Design the front one of two sliding doors that close a cabinet opening 1107 wide. The pair overlaps by 45 when shut, and this door passes 5.5 in front of the other. A child moves it 531 with one hand.

Heights from the floor:
- lower track: a leg 2.5 thick, top at 10
- upper track: a similar leg hanging down to 697 from a web at 710.5
- two stops under that web: 4.5 deep, 16 across, centred 73.5 from each end of the opening, to keep a shut door down

The door must lift out for service. It runs on two half-moon acetal glides, 4 thick and 8 high, radius 25, flat side on the lower leg. Oak strips 3 thick are glued to its upright edges.

At mid-height it takes a pull and a lock. The pull's cup is 59.8 x 20.8 and 8 deep, centred 51 from the outer edge. The lock has a 22 bore, made for a panel 18 thick, and sits in the middle of the overlap; its rear flange has 3 mm screws 21 above and below.

Light oak look, 600 a year.

Two doors with a 45 mm overlap are each 576 mm wide, so the panel is 570 mm between its strips. I rout it from 18 mm oak-faced plywood, which suits the lock, and varnish it.

The height follows from lifting it out. The foot hangs 4.5 mm above the floor, 5.5 mm below the top of the lower leg. With a height of 698.5 mm there is 7.5 mm free under the upper web, enough to lift clear at mid-travel. A shut door has a stop above it, which leaves only 3 mm, so it stays in. The lower groove is 7.5 mm deep. The upper one is 13.5 mm: 6 mm of engagement plus the lift.

Both grooves are 3.9 mm wide. That gives the track legs 0.7 mm of play a side and grips the 4 mm glides, whose curved seats are 220 mm either side of the centre.

The pull's pocket is 60 x 21 mm and 8.2 mm deep, leaving 9.8 mm behind it. A 2 mm chamfer clears the pull's rounded lip. The lock's bore goes right through, 22.5 mm from the finished edge; its screw pilots are drilled 15 mm deep from behind.

The model, in CadQuery:

```python
"""Outer door, without its strips.

The origin is at the panel's centre, on its rear face; +Y is up, and Y = 0 is 353.75 above the cabinet's floor.
"""

import cadquery as cq

TOP_T = 32
HEIGHT = 914
CASE_L = 1143
BASE_Z = 133
PLY = 18
BAND = 3
GLUE_GAP = 0.2
GRIP = 0.1  # oversize of fittings that are pressed into wood
INSIDE_L = CASE_L - 2 * PLY
FLOOR_Z, TOP_Z = BASE_Z + PLY, HEIGHT - TOP_T
RAIL_Z = TOP_Z - PLY
PILOT = {3: 2, 3.5: 2.5, 4: 2.8, 4.8: 3.4}  # by screw size
PILOT_DEPTH = 15
TRACK_T = 2.5
TRACK_H = 10
UPPER_TRACK_H = 16
DOOR_W = 576
DOOR_GAP = 4.5
DOOR_LIFT = 7.5
DOOR_H = RAIL_Z - TRACK_T - DOOR_LIFT - DOOR_GAP - FLOOR_Z
DOOR_PANEL_W = DOOR_W - 2 * BAND
STROKE = INSIDE_L - DOOR_W
GLIDE_R = 25
GLIDE_H = 8
GLIDE_T = 4
GLIDE_XS = (-220, 220)
GROOVE_W, GROOVE_DEPTHS = GLIDE_T - GRIP, {-1: TRACK_H - TRACK_T, 1: UPPER_TRACK_H - TRACK_T}  # lower and upper edge
GLIDE_Y = -DOOR_H / 2 + TRACK_H - DOOR_GAP + GLIDE_H - GLIDE_R  # centre of their arc
PULL_X = DOOR_W / 2 - 51
CUP_W = 21
CUP_H = 60
CUP_DEPTH = 8
POCKET_DEPTH, POCKET_CHAMFER = CUP_DEPTH + GLUE_GAP, 2
LOCK_X = -STROKE / 2
LOCK_BORE = 22
LOCK_SCREW_YS = (-21, 21)


def door_panel(pull_x):
    """Show face up."""
    door = cq.Workplane("XY").box(DOOR_PANEL_W, DOOR_H, PLY, centered=(True, True, False))
    for edge, depth in GROOVE_DEPTHS.items():
        groove = cq.Workplane("XY").box(DOOR_PANEL_W, depth, GROOVE_W)
        door = door.cut(groove.translate((0, edge * (DOOR_H - depth) / 2, PLY / 2)))
    glides = (
        cq.Workplane("XY", origin=(0, 0, PLY / 2))
        .pushPoints([(x, GLIDE_Y) for x in GLIDE_XS])
        .circle(GLIDE_R)
        .extrude(GROOVE_W / 2, both=True)
    )
    pocket = (
        cq.Workplane("XY", origin=(pull_x, 0, PLY))
        .slot2D(CUP_H, CUP_W, 90)
        .extrude(-POCKET_DEPTH)
    )
    pocket_rim = cq.selectors.BoxSelector(
        (pull_x - CUP_W, -CUP_H, PLY - 1), (pull_x + CUP_W, CUP_H, PLY + 1), boundingbox=True
    )
    return door.cut(glides).cut(pocket).edges(pocket_rim).chamfer(POCKET_CHAMFER)


lock_bore = cq.Workplane("XY").center(LOCK_X, 0).circle(LOCK_BORE / 2).extrude(PLY)
lock_pilots = (
    cq.Workplane("XY")
    .pushPoints([(LOCK_X, y) for y in LOCK_SCREW_YS])
    .circle(PILOT[3] / 2)
    .extrude(PILOT_DEPTH)
)

result = door_panel(PULL_X).cut(lock_bore).cut(lock_pilots)
```
